The nose fairs the front of a flooded thruster and joins its motor to a flat fin. Heights are from the motor's front face, on the axis.

The motor is 50 mm across, with a pilot 20 mm across and 2 mm high, and four blind M4 threads on a 34 mm circle at 45 degrees to the fin; screws may enter 7.8 mm. A collar 16 mm across turns on the axis, and its shaft ends at 11 mm. A 7 mm cable enters the motor 15.2 mm off the axis, in the fin's plane on the hull side, and leaves sideways.

The fin is 5 mm thick and lies on the axis. Its notch, 51 mm wide with 3.2 mm corner radii, rests at 20 mm; its leading edge is at 94 mm. It has 4.1 mm cross holes at 34 and 64 mm.

Thrust is 115 N and torque 2.05 N m. It works in sandy salt water and must drain. We build 150 a year.

At 150 a year a mould does not pay, so the nose is printed in PETG, standing on its base, and solid so that it takes up hardly any water.

Two prongs straddle the fin in a 5.05 mm slot, close enough for the cross screws to clamp. The slot's floor takes forward thrust; its ends drop 4 mm to clear the notch's round corners. The prongs end blunt at 93 mm, just behind the leading edge.

The cross screws' washers seat 7 mm to one side of the axis, and heat-set brass inserts 11.5 mm to the other. These lying counterbores have flattened crowns, which print without support.

Four 8.4 mm pockets run straight down to a 9 mm floor for the motor screws. The recess over pilot and collar is 20.3 mm wide and 11.5 mm high, under a 45 degree roof that also needs no support. An 8 mm slot, 14 mm high, lets the cable out. It faces the hull, which is up in use, so it does not drain the recess: with this slot alone, some 19 mm of water and sand would stay in there round the collar, out of the water. So a second slot runs from the recess out through the side away from the hull, 8 mm wide and 6 mm high from the motor's face. It reaches 4 mm above the 2 mm pilot, and 1.5 mm past each side of the 5 mm fin. Its flat roof is a short bridge, which prints without support.

The model, in CadQuery:

```python
"""Nose."""

import math
import cadquery as cq

POD_D = 50
EDGE_BREAK = 0.3
M4_CLEAR = 4.5
M4_FITTED = 4.1
INSERT_D = 5
FIN_T = 5
NOTCH_X = 25.5
NOTCH_Y = -74
CROSS_HOLES = (30, 60)  # behind the fin's leading edge
NOSE_L, NOSE_BARREL_L = 94, 11
PRONG_SHORT, PRONG_TIP_R = 1, 3.2  # each prong ends blunt
SLOT_W = FIN_T + 0.05  # dressed to a push fit on the sheet, so that both cross screws clamp
SLOT_END_DROP = 4  # clears the round corners of the fin's notch
MOTOR_PCD, MOTOR_SCREWS, MOTOR_SCREW_ANGLE = 34, 4, 45
NOSE_POCKET_D = 8.4  # passes the washer
POCKET_FLOOR = 9
COUNTERBORE_D, INSERT_SEAT_Y = 9.5, -11.5
MELT_RING_D, MELT_RING_DEPTH = 6.6, 0.5  # takes the melt round each insert
HEAD_SEAT_Y = 7
RECESS_PLAY, RECESS_H, RECESS_ROOF_D = 0.3, 11.5, 8  # room for the collar
CABLE_SLOT_W, CABLE_SLOT_H = 8, 14
DRAIN_W, DRAIN_H = 8, 6  # opens past both sides of the fin, and above the motor's pilot
PILOT_D = 20


def polar(r, angle):
    return r * math.cos(math.radians(angle)), r * math.sin(math.radians(angle))


def lying_hole(workplane, d):
    # a round hole whose crown is a short flat between two slopes, which a printer bridges
    (x, y), flat = polar(d / 2, 45), d / 2 * math.tan(math.pi / 8)
    return (
        workplane.moveTo(-x, y)
        .threePointArc((0, -d / 2), (x, y))
        .lineTo(flat, d / 2)
        .lineTo(-flat, d / 2)
        .close()
    )


recess_r = (PILOT_D + RECESS_PLAY) / 2
top, slot_floor = NOSE_L - PRONG_SHORT, NOSE_L + NOTCH_Y
nose = (
    cq.Workplane("XZ")
    .lineTo(POD_D / 2, 0)
    .lineTo(POD_D / 2, NOSE_BARREL_L)
    .tangentArcPoint((PRONG_TIP_R, top), relative=False)
    .lineTo(0, top)
    .close()
    .revolve(360, (0, 0), (0, 1))
)

# recess for the motor's pilot and the collar, with a roof that prints without support
roof_z = RECESS_H + recess_r - RECESS_ROOF_D / 2
recess = (
    cq.Workplane("XZ")
    .polyline([(0, 0), (recess_r, 0), (recess_r, RECESS_H), (RECESS_ROOF_D / 2, roof_z), (0, roof_z)])
    .close()
    .revolve(360, (0, 0), (0, 1))
)
nose = nose.cut(recess).faces("<Z").edges().chamfer(EDGE_BREAK)

# slot for the fin
half = [(NOTCH_X - SLOT_END_DROP, slot_floor), (NOTCH_X, slot_floor - SLOT_END_DROP), (NOTCH_X, NOSE_L)]
nose = nose.cut(
    cq.Workplane("XZ")
    .polyline(half + [(-x, z) for x, z in reversed(half)])
    .close()
    .extrude(SLOT_W / 2, both=True)
)

# cable slot, on the hull side
nose = nose.cut(cq.Workplane("YZ").slot2D(2 * CABLE_SLOT_H, CABLE_SLOT_W, 90).extrude(-POD_D))

# drain slot, on the side away from the hull, which is down in use
nose = nose.cut(cq.Workplane("XY").box(POD_D, DRAIN_W, DRAIN_H, centered=(False, True, False)))

# motor screws, with their pockets' rims rounded
nose = (
    nose.copyWorkplane(cq.Workplane("XY", origin=(0, 0, NOSE_L)))
    .polarArray(MOTOR_PCD / 2, MOTOR_SCREW_ANGLE, 360, MOTOR_SCREWS)
    .cboreHole(M4_CLEAR, NOSE_POCKET_D, NOSE_L - POCKET_FLOOR)
)
nose = (
    nose.edges()
    .filter(lambda e: e.geomType() == "BSPLINE" and abs(e.Center().y) > CABLE_SLOT_W / 2 + 1)
    .fillet(EDGE_BREAK)
)

# cross screws: inserts on the near side; heads on the far side
heights = [(0, NOSE_L - aft) for aft in CROSS_HOLES]
for start, way in ((HEAD_SEAT_Y, -1), (INSERT_SEAT_Y, 1)):
    for x, z in heights:
        seat = cq.Workplane("XZ", origin=(x, start, z))
        nose = nose.cut(lying_hole(seat, COUNTERBORE_D).extrude(way * POD_D))
    nose = (
        nose.edges()
        .filter(
            lambda e: e.geomType() == "BSPLINE"
            and abs(e.Center().x) < COUNTERBORE_D / 2
            and way * (start - e.Center().y) > 0
        )
        .fillet(EDGE_BREAK)
    )
for d, start, depth in (
    (M4_FITTED, 0, -HEAD_SEAT_Y),
    (INSERT_D, 0, -INSERT_SEAT_Y),
    (MELT_RING_D, INSERT_SEAT_Y, -MELT_RING_DEPTH),
):
    nose = nose.cut(
        cq.Workplane("XZ", origin=(0, start, 0)).pushPoints(heights).circle(d / 2).extrude(depth)
    )

result = nose
```
